- Steel body of an induction motor's rotor; it carries the flux and holds a cage that is cast into it.
- Datum: front face, z = 0, on the axis; length 70 mm.
- Shaft: 15.025 mm, pressed in from the front, with a 17 mm shoulder that stops at z = 0.
- Stator: bore 49 mm, 24 slots, air gap 0.3 mm.
- Cage: aluminium A380, about 560 mm² of bar section in all. Its end rings cover diameters 25.6 to 47.4 at both faces.
- 0.68 N m at about 1,260 r/min, and up to 0.91 N m at a lower speed, in both directions. Torque should not pulse as the rotor passes the stator's slots.
- Must withstand casting and then grinding of its outside.
- 30,000 a year.

The flux in the rotor alternates at slip frequency and ripples with the stator's slots, so the core is stacked from stamped 0.5 mm M400-50A, interlocked to survive the casting die.

Eighteen slots of 31 mm² give the cage its 560 mm². They taper inwards from a radius of 2.1 mm to one of 0.75 mm, so the teeth between them stay 3.3 mm wide all the way. Each slot lies wholly under the end rings, apart from its mouth.

The slots are open to the air gap by 1 mm. A closed bridge of iron would let flux pass round the bar instead of crossing to the stator.

From front to back the stack is twisted by 15°, one stator slot pitch, so no bar meets a slot opening along its whole length at once. The bore is 15.00 mm, which leaves 0.025 mm for the press fit. The outside is ground to 48.4 mm.

CAD program (build123d, mm):

```python
"""Rotor core."""

from math import cos, radians, sin
from build123d import *

def polar(r, angle):
    return r * cos(radians(angle)), r * sin(radians(angle))


STACK_L = 70
STATOR_BORE = 49
AIR_GAP = 0.3
SLOTS = 24
SLOT_PITCH = 360 / SLOTS
ROTOR_D, ROTOR_BORE = STATOR_BORE - 2 * AIR_GAP, 15
BARS, BAR_ENDS, BAR_MOUTH = 18, [(13.7, 0.75), (21.5, 2.1)], 1  # centre and radius of a bar's inner and outer end


def turned(*points):
    """The solid of an outline of (radius, z) points."""
    with BuildPart() as body:
        with BuildSketch(Plane.XZ):
            Polygon(*points, align=None)
        revolve(axis=Axis.Z)
    return body.part


def twisted(face, length, angle):
    return Solid.extrude_linear_with_rotation(face, (0, 0, 0), (0, 0, length), angle)


def rotor_bars(outside):
    """Between parallel teeth. The slots are open to the air gap, so that no iron bridge shorts their flux."""
    with BuildSketch() as section:
        flank = [Vector(x, 0) + polar(r, 90 + 180 / BARS) for x, r in BAR_ENDS]
        with BuildLine():
            for end, (x, r), way in zip(flank, BAR_ENDS, (-1, 1)):
                ThreePointArc(end, (x + way * r, 0), (end.X, -end.Y))
            mirror(Line(*flank), Plane.XZ)
        make_face()
        with Locations((ROTOR_D / 2, 0)):
            Rectangle(2 * BAR_MOUTH, BAR_MOUTH)
    with BuildSketch() as bars:
        with PolarLocations(0, BARS):
            add(section.sketch)
        Circle(outside / 2, mode=Mode.INTERSECT)
    return [twisted(bar, STACK_L, SLOT_PITCH) for bar in bars.faces()]  # skewed by one stator slot


def make_ring(bore, outside, width):
    return turned((bore / 2, 0), (outside / 2, 0), (outside / 2, width), (bore / 2, width))


stock = 0

with BuildPart() as core:
    add(make_ring(ROTOR_BORE - 2 * stock, ROTOR_D + 2 * stock, STACK_L))
    add(rotor_bars(STATOR_BORE), mode=Mode.SUBTRACT)

result = core.part
```
